The forearm roll of a robot arm is driven by a belt from a motor beside its axis, and this part takes the belt at the reducer. The belt has round teeth of 3 mm pitch and is 9 mm wide; the motor's pulley has 36 teeth and flanges, and the reducer must turn slower by 11:9. The reducer's hollow input shaft stands 6 mm out of its housing and ends in a 34 mm face with a 21 mm bore and six M3 threads, 4.5 mm deep, on a 27.5 mm circle. A cable tube of 19.5 mm, which turns with the forearm, passes through it all. Torque peaks near 1.2 N m at up to 3,750 rpm. At assembly the belt already hangs on the motor's pulley, and its loop is slid axially over this part. Yearly need: 400.

The ratio of 11:9 from 36 teeth gives 44 teeth, about 41.3 mm over the tips. It has no flanges, because the belt's loop must slide over it; the motor pulley's flanges guide the belt.

The toothed width is 10 mm, 1 mm more than the belt. A 34 mm recess, 4 mm deep, centres the pulley on the shaft's end and still leaves 2.3 mm under the tooth gaps. The remaining 6 mm web takes six M3 screws. Their friction, 6 × 2,300 × 0.15 × 0.01375 = 28 N m, is far above the 1.2 needed, so there is no key. The 21 mm bore clears the cable tube by 0.75 mm.

Stock pulleys have no such bore and recess, so I make it in 6061: turned on a stub, toothed and drilled on the mill, then faced off the stub. The low mass suits a fast shaft.

CAD program (build123d, mm):

```python
"""J4 hollow pulley."""

import math
from collections import namedtuple
from build123d import *

CLEARANCE = {3: 3.4, 4: 4.5, 5: 5.5, 6: 6.6}
Cup = namedtuple("Cup", "size ratio torque grams od flange pcd count screw grip pilot body depth out_z out_d out_pcd out_count out_screw bore shaft in_z in_d in_pcd in_screw")
J4_GEAR = Cup(20, 50, 25, (938, 276, 120), 95, 8, 84, 12, 3, 4.5, 74, 74, 25.5, 19, 62, 46, 8, 4, 21, 26, -31.5, 34, 27.5, 3)
Belt = namedtuple("Belt", "pitch width teeth driven driver centres groove depth land back")
J4_BELT = Belt(3, 9, 68, 44, 36, 41.83, 2, 1.3, 0.38, 0.8)
J4_PULLEY_WEB = 6
DOWN = (Align.CENTER, Align.CENTER, Align.MAX)


def polar(radius, angle):
    return radius * math.cos(math.radians(angle)), radius * math.sin(math.radians(angle))


def ring(at, pcd, angles):
    """Places on a bolt circle; a count in place of the angles spaces them evenly, half a step off the x axis."""
    if isinstance(angles, int):
        angles = [(k + 0.5) * 360 / angles for k in range(angles)]
    return [at * Pos(*polar(pcd / 2, a)) for a in angles]


def lift(z):
    return Pos(0, 0, z)


def bore(places, d, depth, above=0):
    """Cuts a flat-bottomed hole down from each place in the piece being built."""
    with Locations(*[p * lift(above) for p in places]):
        Cylinder(d / 2, depth + above, align=DOWN, mode=Mode.SUBTRACT)


def tip_r(belt, teeth):
    return teeth * belt.pitch / math.tau - belt.land


def toothed(belt, teeth):
    """The toothed part of a pulley, about the belt's middle plane."""
    with BuildSketch() as section:
        Circle(tip_r(belt, teeth))
        with PolarLocations(tip_r(belt, teeth), teeth):
            SlotOverall(2 * belt.depth, belt.groove, mode=Mode.SUBTRACT)
    extrude(section.sketch, (belt.width + 1) / 2, both=True)


belt = J4_BELT
gear = J4_GEAR
web = J4_PULLEY_WEB

floor = lift(web - (belt.width + 1) / 2)
with BuildPart() as pulley:
    toothed(belt, belt.driven)
    Hole(gear.bore / 2)
    bore([floor], gear.in_d, 0, belt.width)
    bore(ring(floor, gear.in_pcd, 6), CLEARANCE[gear.in_screw], web)

result = pulley.part
```
